One side plate of the washing head on a duct robot turns on this pivot, and the head's leads pass through it in a nylon liner 7.9 mm outside. Measured inward from the plate's inner face, a fixed boss ends at 3.5, a 12 mm lip seal lies from 3.5 to 8.5 and a 12 mm bearing, fitted by hand, from 8.5 to 13.5; the plate is of weldable stainless, 3 mm thick with a 12 mm hole chamfered 0.4 mm at both mouths, the outer one as a weld groove, its outer face must stay flat for a gasket, and the nearest M2.5 threads go through it 10.6 and 16.6 mm from the axis. The load is about 60 N, the surroundings are jets of 95 °C water, and the yearly number is 100.

The pivot is turned from 304 stainless, so it can be welded to the plate and needs no screws in a wet joint. A pilot of 11.97 mm fills the 3 mm plate, and its end is dressed flush for the gasket.

The flange is 28 mm across and 3 mm thick, which leaves 0.5 mm to the fixed boss. It covers the nearer M2.5 thread, through which water could creep into the gap between flange and plate. The pivot is therefore welded both round the flange and round the pilot's end. The second thread begins 1.3 mm outside the flange, so the bead there is kept small and that thread is tapped after welding.

The journal is 11.99 mm and 11 long. It slides into the bearing without force and passes right through it. An 8 mm bore takes the liner and leaves a 2 mm wall. With 60 N acting 8 mm from the flange, bending is only about 3.5 MPa. Both mouths of the bore are chamfered 0.6 mm.

The journal's end goes through the lip seal first. With a plain 0.3 mm chamfer it would be 11.4 mm across, which can cut or fold the lip as the pivot goes in. The last 2 mm of the journal therefore taper to 10.2 mm, and both edges of the taper are rounded to a radius of 0.5 mm. The bearing still sits on 3.4 of its 5 mm, ample for 60 N.

CAD program (CadQuery, mm):

```python
"""Hollow pivot. Welded tight to the side plate, round its flange and round its pilot's end, which is dressed flush under the gasket; it slides into its bearing by hand. z = 0 is the plate's inner face, and the journal points inward, to -z."""

import math
import cadquery as cq

LEAD_IN = 0.4
JOURNAL_SLIP = 0.01
PILOT_FIT = 0.03
CAP_BOSS = 28
PIVOT_D = 12
PIVOT_BORE = 8
PIVOT_L = 11
PIVOT_TIP, PIVOT_TIP_L, PIVOT_TIP_R = 10.2, 2, 0.5  # the journal's end tapers, with rounded edges, to spare the seal's lip
HUB_T = 3
CHEEK_T = 3


def stepped(start, lands, inside=False, lead=LEAD_IN):
    """The (r, z) line of a turned outside or bore from its lands (diameter, z where it ends); each edge that stands out is chamfered."""
    way, points, z0 = -1 if inside else 1, [], start
    for k, (d, z1) in enumerate(lands):
        drops = [way * (d - lands[j][0]) / 2 if 0 <= j < len(lands) else math.inf for j in (k - 1, k + 1)]
        a, b = [min(lead, drop / 2, (z1 - z0) / 2.5) if drop > 0 else 0 for drop in drops]
        points += [(d / 2 - way * a, z0), (d / 2, z0 + a)] if a else [(d / 2, z0)]
        points += [(d / 2, z1 - b), (d / 2 - way * b, z1)] if b else [(d / 2, z1)]
        z0 = z1
    return points


PIVOT_OUTSIDE = [(PIVOT_TIP / 2, -HUB_T - PIVOT_L), ((PIVOT_D - JOURNAL_SLIP) / 2, PIVOT_TIP_L - HUB_T - PIVOT_L),
                 *stepped(-HUB_T - PIVOT_L, [(PIVOT_D - JOURNAL_SLIP, -HUB_T), (CAP_BOSS, 0), (PIVOT_D - PILOT_FIT, CHEEK_T)], lead=0.3)[2:]]
PIVOT_INSIDE = stepped(-HUB_T - PIVOT_L, [(PIVOT_BORE, CHEEK_T)], True, 0.6)

pivot = (
    cq.Workplane("XZ")
    .polyline(PIVOT_OUTSIDE + PIVOT_INSIDE[::-1])
    .close()
    .revolve(360, (0, 0, 0), (0, 1, 0))
)

# of the four lowest circles, the two wider ones bound the taper; the others belong to the bore
result = (
    pivot.edges("%CIRCLE")
    .filter(lambda e: e.Center().z < PIVOT_TIP_L - HUB_T - PIVOT_L + 0.1 and e.radius() > PIVOT_TIP / 2 - 0.1)
    .fillet(PIVOT_TIP_R)
)
```
